- Carries one robot drive unit of about 90 kg under a cell's roof; it comes down with the unit at an exchange.
- Datum: the robot's shoulder axis, +x into the cell.
- Below: four posts, M12 screws at (−75, ±140) and (214, ±140).
- Above: roof beams, M12 screws at (−128, ±200) and (292, ±200), and two fixed 10 mm dowels at (−88, −200) and (252, 200).
- Passing up through it: a turning head that sweeps 193 mm round the axis, a 100 mm square motor at x = −150, and hoses at x = 125.
- Two terminal box screws below, at (−111, ±144), need a key from above.
- Peak pull: 1,000 N at each post.
- A new unit must seat within 0.1 mm.
- 400 a year.

What has to pass through shapes this plate. A slot 202 mm wide clears the turning head by 4.5 mm on each side. It runs to x = 150 for the hoses and is open at the outer end for the motor, so the plate becomes a U of 460 × 440 mm.

The posts and roof screws lie up to 98 mm apart. At 1,000 N, an 80 mm strip of 20 mm plate sees 98,000 / (80 × 20² / 6) = 18 N/mm², little for 6061-T6.

The outline is laser-cut, but a laser is not accurate enough for the dowels. Their holes are milled to 10.03 mm and lie 525 mm apart, so the seat can shift by only a few hundredths. Two round holes would forgive at most 0.03 mm of error in that distance. For 10 °C of warming the aluminium plate grows 525 × 10 × 0.0000116 = 0.06 mm more than the steel roof, so a new unit could jam on its dowels. The hole at (252, 200) is therefore a slot 10.03 mm wide and 11 mm long that points at the other dowel, and leaves its own dowel 0.5 mm each way. The screw holes have clearance: the dowels locate the plate under the roof, and a jig must set it to the gear case before the posts' screws are tightened. Two 12 mm holes let the key through.

The part in CadQuery (millimetres):

```python
"""Robot plate."""

import math

import cadquery as cq

HANGERS = [(-75, -140), (-75, 140), (214, -140), (214, 140)]
ROBOT_PLATE_T = 20
ROBOT_BOLTS = [(x, y) for x in (-128, 292) for y in (-200, 200)]
ROBOT_DOWELS = [(-88, -200), (252, 200)]
ROBOT_SLOT_L = 11
BOX_AT = (-151, 106)
BOX_SCREWS = [(-40, -38), (40, 38)]
CAP_D = 186
FIT = 0.03
CLEAR = {3: 3.4, 4: 4.5, 5: 5.5, 6: 6.6, 8: 9, 10: 11, 12: 13.5, 16: 17.5}
LEAD_IN = 0.5


def rim(x, y):
    """Selects the top edges of the dowel bore or slot at x, y."""
    r = ROBOT_SLOT_L
    return cq.selectors.BoxSelector((x - r, y - r, ROBOT_PLATE_T - 0.1), (x + r, y + r, ROBOT_PLATE_T + 0.1))


BOX_THREADS = [(BOX_AT[0] + x, s * (BOX_AT[1] + y)) for s in (-1, 1) for x, y in BOX_SCREWS]

# the turning head, the motor and the hoses pass up through it
opening = (
    cq.Workplane("XY")
    .center(-50, 0)
    .rect(400, CAP_D + 16)
    .extrude(ROBOT_PLATE_T)
    .edges("|Z")
    .fillet(15)
)

slant = math.degrees(
    math.atan2(ROBOT_DOWELS[1][1] - ROBOT_DOWELS[0][1], ROBOT_DOWELS[1][0] - ROBOT_DOWELS[0][0])
)

plate = (
    cq.Workplane("XY")
    .center(sum(x for x, _ in ROBOT_BOLTS) / 4, 0)
    .rect(460, 440)
    .extrude(ROBOT_PLATE_T)
    .edges("|Z")
    .fillet(20)
    .cut(opening)
    .faces(">Z")
    .workplane(origin=(0, 0, 0))
    .pushPoints(BOX_THREADS[1::2])
    .hole(12)  # to reach the terminal boxes' screws
    .pushPoints(HANGERS + ROBOT_BOLTS)
    .hole(CLEAR[12])
    .pushPoints(ROBOT_DOWELS[:1])
    .hole(10 + FIT)
    .pushPoints(ROBOT_DOWELS[1:])
    .slot2D(ROBOT_SLOT_L, 10 + FIT, slant)
    .cutThruAll()  # a slot toward the first dowel, with a lead-in: the plate grows more than the steel roof
    .edges(rim(*ROBOT_DOWELS[0]) + rim(*ROBOT_DOWELS[1]))
    .chamfer(LEAD_IN)
)

result = plate
```
